- Gives a toy robot's hips, ankles and shoulders their clicks, and holds the pose.
- Datum: the joint's axis, on the face of the first link.
- The first link has a straight groove across the axis, 2.6 mm wide and 0.6 mm deep, out to at least 9.3 mm each side.
- The second link's face is 2 mm away. It has twelve V-grooves at 30° steps, 0.57 mm deep, with flanks at 50° to the face, between radii 5.8 and 9.4 mm.
- A journal of 9.9 mm, or at the ankles a 7.6 mm screw, runs through the middle.
- At some joints a stop lug passes 10.2 mm from the axis.
- Must hold about 0.28 Nm, and still click after years of play, ungreased, against ABS.
- 800,000 a year.

The spring has to fit in a 2 mm gap, so the disc itself is the spring. It is a ring 1.3 mm thick, 19 mm outside and 10.2 mm inside, which clears the journal and the stop lug.

Two keys, 2.4 mm wide, stand in the first link's groove and hold the ring 0.7 mm off its face. Two ridges on the other side sit at right angles to the keys, midway along the free spans, where the ring bends most easily.

The ridges are 0.6 mm high with the same 50° flanks as the grooves. In a groove the ring stays bent by about 0.15 mm, so the disc doesn't rattle. The joint can still rock by about 0.6° each way, as the keys have 0.1 mm of play each side in the first link's groove. Between grooves it bends 0.6 mm, still short of the 0.7 mm behind it. The torque of 0.28 Nm is an estimate, to be tested.

Acetal stands repeated bending and slides dry on ABS. Keys and ridges face opposite ways, so a plain injection mould forms both.

The part in CadQuery (millimetres):

```python
"""Detent disc. Stands on two keys and springs between them, where its two ridges click into the link."""

import math
import cadquery as cq

DISC_D, DISC_BORE, DISC_T, DISC_GAP, KEY_W, KEY_DEPTH = 19, 10.2, 1.3, 2, 2.4, 0.6
CLICK = 0.6
CLICK_CREST = 0.2
CLICK_FLANK = 50
CLICK_RUN = 1 / math.tan(math.radians(CLICK_FLANK))

under, outer, foot = DISC_GAP - DISC_T, DISC_D / 2 - 0.3, CLICK_CREST / 2 + (CLICK + 0.1) * CLICK_RUN
slope = math.tan(math.radians(2))
key_start = DISC_BORE / 2 + 0.4

disc = (
    cq.Workplane("XZ")
    .polyline([
        (DISC_BORE / 2 + 0.1 * slope, under),
        (DISC_D / 2, under),
        (DISC_D / 2 - DISC_T * slope, DISC_GAP),
        (DISC_BORE / 2 + (DISC_T + 0.1) * slope, DISC_GAP),
    ])
    .close()
    .revolve(360, (0, 0), (0, 1))
)

keys = (
    cq.Workplane("XY", origin=(0, 0, -KEY_DEPTH))
    .pushPoints([(0, s * (key_start + outer) / 2) for s in (-1, 1)])
    .rect(KEY_W, outer - key_start)
    .extrude(KEY_DEPTH + under)
)

ridge = (
    cq.Workplane("YZ", origin=(6.1, 0, 0))
    .polyline([
        (foot, DISC_GAP - 0.1),
        (CLICK_CREST / 2, DISC_GAP + CLICK),
        (-CLICK_CREST / 2, DISC_GAP + CLICK),
        (-foot, DISC_GAP - 0.1),
    ])
    .close()
    .extrude(outer - 6.1)
)

result = disc.union(keys).union(ridge).union(ridge.mirror("YZ"))
```
